This carrier takes 175 N m from three planets and passes it to a wheel's output flange. Datum: the rear face of the flange's inner bearing cone, which the carrier clamps; plus is toward the wheel.

- Flange: 28 bore from +1 to +44.5, then a hexagonal hole, 24 across flats, to +55.5. A 5 mm ring and an M17 × 1 locknut, 8.7 thick, follow. No play is allowed.
- Planets: 29 across, 20 wide, with a 1 mm washer on each side, on 12 mm pins at a radius of 22.5. Their wheel-side washers bear at -10. Each pin carries 2.6 kN.
- Sun: 20 across, entering from behind. Its tip runs in an 8 × 16 × 5 bearing from -10 to -5.

The housing is bored 68 round it, and another carrier turns at -38. It runs in grease. Yearly number: 400.

Pins held at one end only would bend under 2.6 kN and tilt the planets. So I make a cage in one piece from 42CrMo4, 64 across, which holds each pin on both sides of its planet.

Three milled windows, 38 wide and 22.2 long, let the planets in from the side with 0.2 of end play. They break into the 22 bore, where the sun meets the planets. The rear cheek is 5 thick, and 1,300 N on 12 × 5 is 22 MPa. Each pin's hole is reamed at 11.97 through both cheeks in one pass, so the pins stand parallel.

A solid 27.97 stem runs through the flange. Its hexagon, 24.02 across flats, sees 175,000 / 2,600 = 67 MPa and is a light press without play. The M17 thread runs on to +75, long enough for the nut to catch before the hexagon enters and to draw it home. Stem and bearing seat are ground in one holding.

CAD program (build123d, mm):

```python
"""Output carrier. Its Z starts at the back of the rear cheek and points to the wheel; the brief's datum lies at z = 37.2.

Stations (..._AT, ..._TO) count from a plane 20 mm from that datum, on the wheel's side."""

import math
from build123d import *

EDGE = 0.5  # lead-in on bores, spigots and shaft ends
SLIP = 0.03  # clearance of a spigot or a running fit, taken off the shaft
TIGHT = 0.03
SNUG = 0.02
K5 = 0.01  # undersize of the seat of the pilot bearing's outer ring
PLANETS = 3
STAGE_2 = dict(module=1, sun=18, planet=27, ring=72, shift=0, sun_addendum=1, width=20)
NEEDLES = (12, 15, 10)  # K 12x15x10 cages, two in each planet
THRUST_WASHER = (12.1, 18, 1)
PIN_D, PLANET_PLAY = NEEDLES[0], 0.2  # the pins are the needles' inner race, ground to h5 for planets bored to H6
PIN_MOUTH = 0.3
CARRIER_2_AT, CARRIER_2_D, CHEEK_T, CHEEK_BORE = -30, 64, 5, 22  # a cage in one piece, which holds each pin at both ends
WINDOW_W, WINDOW_R, WINDOW_FLOOR = 38, 4.5, 5  # the planets go in from the side
WINDOW_L = STAGE_2["width"] + 2 * THRUST_WASHER[2] + PLANET_PLAY
PIN_2_HOLE = PIN_D - TIGHT
PILOT_BEARING = (8, 16, 5)  # 688-2Z; the sun slides in its inner ring
OUTPUT_BEARING = (40, 62, 15)
BEARING_GAP = 10
BEARING_TO = BEARING_GAP / 2 + OUTPUT_BEARING[2]
OUTPUT_HEX = 24
HEX_AT = 24
HEX_TO = 35
STEM_D = 28
LOCKNUT, NUT_RING = (17, 28, 8.7), (17.2, 31, 5)  # GUK M17x1 at 90 N m, on a ring that spans the hexagon; it clamps cones and spacer
HEX_MOUTH, RECESS_AT = HEX_AT + 0.5, HEX_TO + 0.5
NUT_AT = RECESS_AT + NUT_RING[2]
NUT_START = 4  # the thread stands this far out of the ring as the hexagon enters, so that the nut can draw it home
THREAD_TO = NUT_AT + HEX_TO - HEX_MOUTH + NUT_START


class Turned:
    """A stepped round body. It starts at a station, which is the piece's origin; each step is (diameter, station where it ends), and a third number is its edge break."""

    def __init__(self, start, outside, inside=()):
        self.start = start
        self.length = self.z(outside[-1][1])
        self.outside = self.steps(outside)
        self.inside = self.steps(inside or [(0, outside[-1][1])])

    def z(self, station):
        return round(station - self.start, 4)

    def steps(self, rows):
        ends = [self.z(row[1]) for row in rows]
        return [(row[0], z0, z1, row[2] if len(row) > 2 else EDGE) for row, z0, z1 in zip(rows, [0] + ends, ends)]

    @staticmethod
    def contour(steps, side):
        """Corners (radius, z) of the outside (side 1) or the bore (side -1), with every standing edge chamfered."""
        points = []
        for k, (d, z0, z1, edge) in enumerate(steps):
            corners = []
            for other, z, way in ((steps[k - 1] if k else None, z0, 1), (steps[k + 1] if k + 1 < len(steps) else None, z1, -1)):
                rise = 2 * edge if other is None else side * (d - other[0]) / 2
                c = min(edge, edge if other is None else other[3], rise if rise < 0.6 else rise / 2) if rise > 0.1 else 0
                corners.append([(d / 2 - side * c, z), (d / 2, z + way * c)][::way] if d and c > 0 else [(d / 2, z)])
            points += corners[0] + corners[1]
        return [p for p, before in zip(points, [None] + points) if before is None or math.dist(p, before) > 1e-6]

    def section(self):
        with BuildSketch(Plane.XZ) as sketch:
            with BuildLine():
                Polyline(*self.contour(self.outside, 1), *self.contour(self.inside, -1)[::-1], close=True)
            make_face()
        return sketch.sketch

    def face(self, station, way=1):
        """The plane at a station, looking toward the wheel (1) or the motor (-1)."""
        return Plane((0, 0, self.z(station)), x_dir=(1, 0, 0), z_dir=(0, 0, way))

    @property
    def place(self):
        return Pos(0, 0, self.start)


def polar(radius, angle):
    return (radius * math.cos(math.radians(angle)), radius * math.sin(math.radians(angle)))


def circle(pcd, count, angle=0):
    return [polar(pcd / 2, angle + 360 * k / count) for k in range(count)]


def on(z, points, way=1):
    """Places on a face at height z that looks along +Z (1) or -Z (-1)."""
    return [Pos(x, y, z) * Rot(0 if way > 0 else 180, 0, 0) for x, y in points]


def orbit(stage):
    return stage["module"] * (stage["sun"] + stage["planet"]) / 2


CARRIER_2 = Turned(CARRIER_2_AT - WINDOW_L - CHEEK_T,
                   [(CARRIER_2_D, -BEARING_TO), (STEM_D - SLIP, HEX_AT), (STEM_D - 0.8, HEX_TO, 1.8), (LOCKNUT[0] - 1.6, HEX_TO + 1, 1.8),
                    (LOCKNUT[0] - 1.6, HEX_TO + 2, 0), (LOCKNUT[0], THREAD_TO, 0.8)],
                   [(CHEEK_BORE, CARRIER_2_AT), (PILOT_BEARING[1] - K5, CARRIER_2_AT + PILOT_BEARING[2], 0.3), (13, CARRIER_2_AT + PILOT_BEARING[2] + 1.5, 0), (0, THREAD_TO)])


def pin_holes(stage):
    return circle(2 * orbit(stage), PLANETS)


with BuildPart() as carrier:
    revolve(CARRIER_2.section(), Axis.Z)
    with BuildSketch(CARRIER_2.face(HEX_AT)):
        Circle(OUTPUT_HEX)
        RegularPolygon((OUTPUT_HEX + SNUG) / 2, 6, major_radius=False, mode=Mode.SUBTRACT)
    extrude(amount=HEX_TO - HEX_AT, mode=Mode.SUBTRACT)
    with BuildSketch(Plane.YZ.offset(WINDOW_FLOOR), mode=Mode.PRIVATE) as outline:
        with Locations((0, CHEEK_T + WINDOW_L / 2)):
            RectangleRounded(WINDOW_W, WINDOW_L, WINDOW_R)
    window = extrude(outline.sketch, CARRIER_2_D / 2, mode=Mode.PRIVATE)
    with PolarLocations(0, PLANETS):
        add(window, mode=Mode.SUBTRACT)
    with Locations(*on(0, pin_holes(STAGE_2), -1)):
        CounterSinkHole(PIN_2_HOLE / 2, PIN_2_HOLE / 2 + PIN_MOUTH, counter_sink_angle=90)

result = carrier.part
```
